Please design the link that a toggle latch pulls with. It joins a lever to a hook, is swung in and out by hand, and carries 211 N.

Datum: the axis of two 3.2 mm holes in the lever's cheeks, and the latch's centre plane. The cheeks are 1 mm thick and 20 mm apart outside. Pivot heads, 23.6 mm over both, sit 15 mm below the axis, and the link must pass outside them. With the lever shut, the link's ends also serve as its stop: they rest on two flanges that stand 7.3 to 8.8 mm from the centre plane.

The hook is 18 mm wide with an inside radius of 3 mm. Its bearing face is 42 mm below the axis and its centre 4 mm nearer the wall; allow 0.1 mm of play. Wiped with isopropanol. 8,000 a year.

The holes suggest 3 mm round wire, bent into a rectangular bail with its two ends turned inward. A wire bender makes this without a die of its own, and round wire turns freely in hole and hook. Bent shut at once, though, the bail could not be fitted: its tips would stand 8.5 mm apart, and the cheeks are 20 mm across. So the bender stops the two corners at the hook 8.5° short of square, which leaves the legs splayed and the tips just over 20 mm apart. At that slant a 3 mm end needs a hole of 3 / cos 8.5° + 1 × tan 8.5° = 3.18 mm, so it still enters. The legs are pressed parallel once the ends are in the holes; the program shows the bail in that state.

The bar's centre lies 42 + 1.5 + 0.1 = 43.6 mm below the axis and 4 mm to the side, so the bail is √(43.6² + 4²) = 43.8 mm long.

The legs are 27.5 mm apart between centres, 24.5 inside, which clears the pivot heads by 0.45 mm a side. The ends reach to 4.25 mm from the centre plane, well across the stop flanges. Corners are bent to 3.5 mm on the centreline, so the wire is straight again before it enters the cheek.

Each leg takes 105.5 N. The cheek pulls 4.25 mm inside the leg's centre, so the leg is bent as well as stretched: 105.5 × 4.25 / 2.65 + 105.5 / 7.07 = 184 MPa. That is just under the yield of annealed 304, and drawn wire is stronger.

The part in OpenSCAD (millimetres):

```openscad
// Latch loop. The bail: its two ends are turned inward into the lever's cheeks.
// Shown as fitted: the bender leaves each leg splayed by 8.5 degrees, to be pressed parallel on the lever.

$fn = 96;

SEAT = 50;
THICK_SHEET = 1.5;
PIVOT_Z = 23;
PIVOT_X = 8.5;
PIN_D = 3;
CRANK = 15;
LOOP_W = 27.5;
LOOP_R = 3.5;
LOOP_END = 6;
KEEPER_Z = 43;
HOOK_R = 3;
HOOK_PLAY = 0.1;
HOOK_X = THICK_SHEET + HOOK_R;
LOOP_L = norm([PIVOT_X - HOOK_X, SEAT + PIVOT_Z + CRANK - (KEEPER_Z + HOOK_R - PIN_D / 2 - HOOK_PLAY)]);

eps = 0.01;
y = LOOP_W / 2;

// Quarter bend in the YZ plane, from angle a to a + 90 about its centre.
module bend(a) {
    rotate([90, 0, 90])
        rotate([0, 0, a])
            rotate_extrude(angle = 90)
                translate([LOOP_R, 0])
                    circle(d = PIN_D);
}

// Straight wire along +y.
module wire_y(length) {
    rotate([-90, 0, 0])
        cylinder(d = PIN_D, h = length);
}

module half_loop() {
    // inward end
    translate([0, y - LOOP_R - LOOP_END, 0])
        wire_y(LOOP_END + eps);
    translate([0, y - LOOP_R, -LOOP_R])
        bend(0);
    // leg
    translate([0, y, -LOOP_L + LOOP_R - eps])
        cylinder(d = PIN_D, h = LOOP_L - 2 * LOOP_R + 2 * eps);
    translate([0, y - LOOP_R, -LOOP_L + LOOP_R])
        bend(-90);
    // half of the crossbar
    translate([0, -eps, -LOOP_L])
        wire_y(y - LOOP_R + 2 * eps);
}

union() {
    half_loop();
    mirror([0, 1, 0])
        half_loop();
}
```
